Eight identical plates connect four AA cells to the circuit board of a toy's hand controller: 400,000 a year. One shape must serve both ends of a cell. At the flat end a conical spring, 9 mm across its base, is soldered on.

Measure down from the board's underside, mm, and sideways from the cell's axis. The board is 1.6 thick, with a slot 3.2 x 0.7. The compartment's roof lies 5.3 down, with a slot 3.2 x 1.0. The cell's axis is 12.95 down, and the cover 20.1 down. Two ribs behind the plate, 1.1 wide at ±2.8, run from the roof to 17.35 down; they touch the upright plate at the roof, and stand 0.1 behind it at their lower ends. Fences stand beside it, their inner faces at ±5.25, closing to ±5.15 at the roof. Just below the plate, the compartment's end wall lies 0.55 behind the plane of the plate's back.

The spring force is 8 N, and none of it may reach the solder. Cells are pushed in from the cover's side. Current 40 mA.

The plate has to take solder and conduct 40 mA, so it is nickel-plated mild steel, 0.3 mm thick, stamped from strip.

It is 10 mm wide: enough for the 9 mm spring, with at least 0.1 mm to each fence. The flat runs to 4.6 mm below the cell's axis, just past the spring's edge, and covers the ribs behind. They take the 8 N, provided that the plate is pressed back on both ribs while its tail is soldered. Soldered upright, it would first tilt through the 0.1 mm at their lower ends, and its tail would put about 2 N on the solder. At a cell's raised end the plate bridges them: 8 N x 5.6 mm / 4 = 11 N mm, about 95 MPa if only 8 mm of its height works, which mild steel bears.

Above the roof the plate narrows to a 2.4 mm tail. It passes both slots and stands 0.8 mm above the board for soldering. The shoulders stop at the roof and set the height.

The free end leans back by 15° for 1.2 mm, which sets its edge 0.34 mm behind the plate's face and eases the cell in. The edge still stands 0.5 mm in front of the end wall, and a cell that its spring pushes against that wall catches on it. So the cell is held back against its spring until its raised end has passed the edge.

CAD program (FreeCAD, mm):

```python
"""Cell contact. A plate whose tail goes through the bay's roof and the board; its free end leans back, and leads the cell in"""

import math
import FreeCAD as App
import Part
from FreeCAD import Vector

TX_FLOOR = -27.2
STICK_Z = 3
TX_BOARD_TOP = STICK_Z - 7
TX_BOARD_THICK = 1.6
TX_BOARD_Z = TX_BOARD_TOP - TX_BOARD_THICK
AA_D = 14.3
AA_ROOF = -10.9
COVER_THICK = 1.5
CONTACT_THICK, CONTACT_WIDTH, CONTACT_TAIL, CONTACT_TAIL_OUT, CONTACT_RADIUS = 0.3, 10, 2.4, 0.8, 0.6
CONTACT_BELOW = 4.6
CONTACT_BEND = 15
CONTACT_TIP = 1.2

COVER_SEAT = TX_FLOOR + COVER_THICK
AA_Z = COVER_SEAT + AA_D / 2
CONTACT_SHOULDER, CONTACT_AXIS = AA_ROOF - TX_BOARD_Z, AA_Z - TX_BOARD_Z  # the bay's roof and the cell's axis, from the board
CONTACT_TOP = TX_BOARD_THICK + CONTACT_TAIL_OUT
CONTACT_FLAT = CONTACT_TOP - CONTACT_AXIS + CONTACT_BELOW  # from the tail's end to the bend


def bend(radius, degrees):
    """A point of the bend, at an angle below the flat's end."""
    angle = math.radians(degrees)
    return Vector(
        -CONTACT_WIDTH / 2,
        -CONTACT_RADIUS + radius * math.cos(angle),
        CONTACT_TOP - CONTACT_FLAT - radius * math.sin(angle),
    )


inner, outer = CONTACT_RADIUS, CONTACT_RADIUS + CONTACT_THICK
lean = math.radians(CONTACT_BEND)
tip = Vector(0, -math.sin(lean), -math.cos(lean)) * CONTACT_TIP
top_inner = Vector(-CONTACT_WIDTH / 2, 0, CONTACT_TOP)
top_outer = Vector(-CONTACT_WIDTH / 2, CONTACT_THICK, CONTACT_TOP)
inner_start, inner_end = bend(inner, 0), bend(inner, CONTACT_BEND)
outer_start, outer_end = bend(outer, 0), bend(outer, CONTACT_BEND)

profile = Part.Wire([
    Part.LineSegment(top_outer, outer_start).toShape(),
    Part.Arc(outer_start, bend(outer, CONTACT_BEND / 2), outer_end).toShape(),
    Part.LineSegment(outer_end, outer_end + tip).toShape(),
    Part.LineSegment(outer_end + tip, inner_end + tip).toShape(),
    Part.LineSegment(inner_end + tip, inner_end).toShape(),
    Part.Arc(inner_end, bend(inner, CONTACT_BEND / 2), inner_start).toShape(),
    Part.LineSegment(inner_start, top_inner).toShape(),
    Part.LineSegment(top_inner, top_outer).toShape(),
])
contact = Part.Face(profile).extrude(Vector(CONTACT_WIDTH, 0, 0))

notch = CONTACT_WIDTH - CONTACT_TAIL / 2
for x in (CONTACT_TAIL / 2, -CONTACT_WIDTH):
    contact = contact.cut(Part.makeBox(notch, 2, CONTACT_TOP + 1 - CONTACT_SHOULDER, Vector(x, -1, CONTACT_SHOULDER)))

result = contact
Part.show(result)
```
